- Slider of a vertical screw-driven axis. It joins guide blocks and ball nut to the plate that carries a welding head.
- Datum: the axis's centre line, the underside of its channel, and mid-length of the slider.
- Four guide blocks, 34 wide and 61 long, stand at ±37 across and ±33.5 along. Their tops are at 42, with M4 threads on 26 × 26.
- Ball nut on the centre line at height 35: body 28, flange with M5 holes on a 38 circle. It must find the screw's line before it is tightened.
- The channel's walls stand from 55 to 60 out, up to a height of 55.
- A fixed cover lies between slider and plate: ±59 wide, from 65 to 76 high.
- The head plate seats at height 82 and is up to 142 wide.
- Load: 451 N along the travel, 279 mm in front of that seat. Nut thrust 718 N.
- 100 a year.

The cover runs between the blocks and the head plate, so the saddle has to reach round it. I mill one block of 6061 with a 20 mm slab on the guide blocks and an ear at each side, up to height 82. The slab is 3 mm under the cover and the ears 2 mm beside it. A length of 130 mm covers both blocks of a rail, which span 128.

Each ear joins the slab over the channel's wall through a neck 6 mm thick. The load's moment is 451 × 279 = 126 N m, which pulls hardest at the ends, 22 N/mm. With a 12 mm lever the neck sees about 45 MPa, well below the alloy's yield.

A keel holds the nut in a 28.3 mm bore, loose enough for it to settle on the screw's line. Six M5 threads and two 5 mm dowel seats in the ears take the head plate.

The part in build123d (millimetres):

```python
"""Z saddle."""

import math
from dataclasses import dataclass
from build123d import *

DOWN = Vector(0, 0, -1)
BACK = Vector(0, 1, 0)
CUT = Mode.SUBTRACT


def pair(a, about=0):
    """Two places, a to each side."""
    return (about - a, about + a)


def grid(xs, ys, zs):
    """Every point that these coordinates make; each is a number or several."""
    xs, ys, zs = [(v,) if isinstance(v, (int, float)) else v for v in (xs, ys, zs)]
    return [Vector(x, y, z) for x in xs for y in ys for z in zs]


def row(count, pitch, about=0):
    """Evenly spaced places."""
    return tuple(about + pitch * (k - (count - 1) / 2) for k in range(count))


PITCH = {3: 0.5, 4: 0.7, 5: 0.8, 6: 1, 8: 1.25}
TAP_DRILL = {3: 2.5, 4: 3.3, 5: 4.2, 6: 5, 8: 6.8}
CLEARANCE = {3: 3.4, 4: 4.5, 5: 5.5, 6: 6.6, 8: 9}
COUNTERBORE = {3: 6.5, 4: 8, 5: 9.5, 6: 11, 8: 15}
LEAD_IN = 0.5
DOWEL_L = 12


@dataclass(frozen=True)
class Guide:
    """A profile rail and its block, to the catalogue."""
    rail_w: float
    rail_h: float
    seat: float  # under the rail screw's head
    pitch: float
    m: int
    block_w: float
    block_l: float
    height: float
    gap: float  # under the block
    holes: tuple
    thread: float  # depth of those holes


@dataclass(frozen=True)
class BallScrew:
    """A ball screw with its flanged nut (DIN 69051) and its bearings."""
    d: float
    lead: float
    nut_d: float
    flange: tuple  # across the round and across the flats
    circle: float
    m: int
    journal: float
    bearing_d: float
    bearing_w: float
    ring_d: float  # outside of the inner ring
    stub: float  # the end in the coupling
    groove: float  # DIN 471


GUIDE_15 = Guide(15, 15, 9.7, 60, 4, 34, 61, 28, 4.3, (pair(13), pair(13)), 5)  # HGH15CA
SCREW_16 = BallScrew(16, 10, 28, (48, 40), 38, 5, 12, 28, 8, 17.1, 10, 11.5)
BED = 10
WALL_H = 55
AXIS_H = 35
SADDLE_H = 62
EAR_H = 82
CAP_T = 12
EAR_W = 10
FIXED_T = 26
FLANGE_T = 10
NUT_L = 44
NUT_FLOAT = 0.3
BUFFER_T = 10
EARTH_H = 8


@dataclass(frozen=True)
class Module:
    name: str
    size: str  # modules of one size share extrusions, caps, bearings and buffers
    half: float
    wall: float
    ledge: float  # where the bed rises to the rails' seats
    length: float
    guide: Guide
    rail_x: float
    rail_from: float
    screw: BallScrew
    fixed: float  # where the fixed bearing begins
    housing: float  # length of a coupling housing outside the cap
    saddle_l: float
    saddle_at: float
    travel: tuple  # from buffer to buffer
    overrun: float  # from each limit sensor on to its buffer: twice what a stop from full speed takes
    mounts: tuple  # screws through the bed
    pins: tuple  # dowels under the bed
    cap_screws: tuple
    cap_dowel: tuple
    sensor_side: int
    earth_at: float
    nut_side: int = -1  # the saddle's end that holds the nut
    slotted: bool = False  # both dowels under the bed stand in one piece, so the far one gets a slot
    mount_hole: float = CLEARANCE[6]

    @property
    def rail_seat(self):
        return 42 - self.guide.height

    @property
    def rail_l(self):
        return self.length - 10 - self.rail_from

    @property
    def rail_mid(self):
        return self.rail_from + self.rail_l / 2

    @property
    def ear_x(self):
        return self.half + 1 + EAR_W / 2

    @property
    def ear_screws(self):
        return (pair(self.ear_x), row(3, self.saddle_l / 2 - 20))

    @property
    def ear_dowels(self):
        return (pair(self.ear_x), self.nut_side * (self.saddle_l / 4 - 10))

    @property
    def blocks(self):
        return grid(pair(self.rail_x), pair((self.saddle_l - self.guide.block_l) / 2 - 1), 0)

    @property
    def saddle_sink(self):
        return self.guide.m + 0.5

    @property
    def earth(self):
        return Vector(self.sensor_side * self.half, self.earth_at, EARTH_H)

    @property
    def cover_screws(self):
        return row(3, round(0.6 * self.half))

    @property
    def motor(self):
        return -CAP_T - self.housing

    @property
    def stop(self):
        """The face that carries the buffer at the motor end."""
        return self.saddle_at + self.travel[0] - self.saddle_l / 2 - FLANGE_T * (self.nut_side < 0) - BUFFER_T

    @property
    def tail(self):
        return self.saddle_at + self.travel[1] + self.saddle_l / 2 + FLANGE_T * (self.nut_side > 0) + BUFFER_T

    @property
    def has_stop_block(self):
        return self.stop > self.fixed + FIXED_T

    @property
    def sensors(self):
        """Limit, home and limit, each under an end of the saddle's ear."""
        first = self.saddle_at + self.travel[0] - self.saddle_l / 2 + self.overrun
        return (first, first + 25, self.saddle_at + self.travel[1] + self.saddle_l / 2 - self.overrun)


Z_AXIS = Module("Z", "Narrow", 60, 5, 28.5, 630, GUIDE_15, 37, 40, SCREW_16, 12, 75, 130, 447, (-324, 86), 5,
                (pair(19), (310, 340, 530, 570)), (325, 550), ((52, 9), (37, 6)), (16, 5), 1, 150, slotted=True)


def aimed(points, way):
    """Places whose z points along way."""
    return [Location(Plane(Vector(p), z_dir=way)) for p in points]


def boss(points, way, d, length, mode=Mode.ADD):
    with Locations(*aimed(points, way)):
        Cylinder(d / 2, length, align=(Align.CENTER, Align.CENTER, Align.MIN), mode=mode)


def holes(points, way, d, depth):
    boss(points, way, d, depth, CUT)


def sunk(points, way, mouth, d):
    """A 90 degree cone at a hole's mouth."""
    with Locations(*aimed(points, way)):
        Cone(mouth / 2, d / 2, (mouth - d) / 2, align=(Align.CENTER, Align.CENTER, Align.MIN), mode=CUT)


def seat(points, way, d, depth):
    """A fitting bore with its lead-in."""
    holes(points, way, d, depth)
    sunk(points, way, d + 2 * LEAD_IN, d)


def dowel_seats(points, way, d, drill_point=False):
    depth, drill = DOWEL_L / 2 + 0.5, d - 0.2
    seat(points, way, d, depth)
    if drill_point:
        with Locations(*aimed([p + way * depth for p in points], way)):
            Cone(drill / 2, 0.2, 0.3 * (drill - 0.4), align=(Align.CENTER, Align.CENTER, Align.MIN), mode=CUT)


def tapped(points, way, m, depth):
    """A blind thread; the drill goes three pitches deeper."""
    holes(points, way, m, depth)
    holes(points, way, TAP_DRILL[m], depth + 3 * PITCH[m])


def counterbored(points, way, m, depth, sink, mouth=None):
    holes(points, way, CLEARANCE[m], depth)
    holes(points, way, mouth or COUNTERBORE[m], sink)


def outline(points, mode=Mode.ADD):
    """A polygon in the sketch being drawn; a third number rounds that corner."""
    corners = [Vector(p[0], p[1]) for p in points]
    turn = sum(a.cross(b).Z for a, b in zip(corners, corners[1:] + corners[:1]))
    face = Face(Wire.make_polygon(corners if turn > 0 else corners[::-1]))
    for radius in {p[2] for p in points if len(p) > 2}:
        at = [Vector(p[0], p[1]) for p in points if p[2:] == (radius,)]
        face = face.fillet_2d(radius, [v for v in face.vertices() if any((Vector(v) - c).length < 1e-6 for c in at)])
    add(face, mode=mode)


def mirrored(half):
    """A whole outline from its right half."""
    return [*half, *[(-p[0], *p[1:]) for p in reversed(half) if p[0]]]


def plate(plane, points, thickness, mode=Mode.ADD):
    with BuildSketch(plane) as shape:
        outline(points)
    extrude(shape.sketch, thickness, dir=plane.z_dir, mode=mode)


def nut_screws(screw, y, z):
    offset = screw.circle / 2 * math.cos(math.radians(45))
    return grid(pair(offset), y, pair(offset, z))


def saddle_faces(m):
    """The height of the guide blocks' seats, and where they begin and end across."""
    return m.rail_seat + m.guide.height, min(m.rail_x - m.guide.block_w / 2 - 1, 27), m.half - m.wall - 1


m = Z_AXIS

(on_blocks, keel, side), ear = saddle_faces(m), m.half + 1
section = [(keel, BED + 4), (keel, on_blocks), (side, on_blocks), (side, WALL_H + 1), (ear + EAR_W, WALL_H + 1),
           (ear + EAR_W, EAR_H), (ear, EAR_H), (ear, SADDLE_H)]
end = -m.saddle_l / 2
with BuildPart() as slide:
    plate(Plane.XZ.offset(end), mirrored(section), m.saddle_l)
    holes(grid(0, end, AXIS_H), BACK, m.screw.d + 3, m.saddle_l)
    seat(grid(0, end, AXIS_H), BACK, m.screw.nut_d + NUT_FLOAT, NUT_L + 1)
    tapped(nut_screws(m.screw, end, AXIS_H), BACK, m.screw.m, 12)
    counterbored([b + p for b in m.blocks for p in grid(*m.guide.holes, SADDLE_H)], DOWN, m.guide.m, SADDLE_H - on_blocks, m.saddle_sink)
    tapped(grid(*m.ear_screws, EAR_H), DOWN, 5, 13)
    dowel_seats(grid(m.ear_dowels[0], -abs(m.ear_dowels[1]), EAR_H), DOWN, 5)

result = slide.part
```
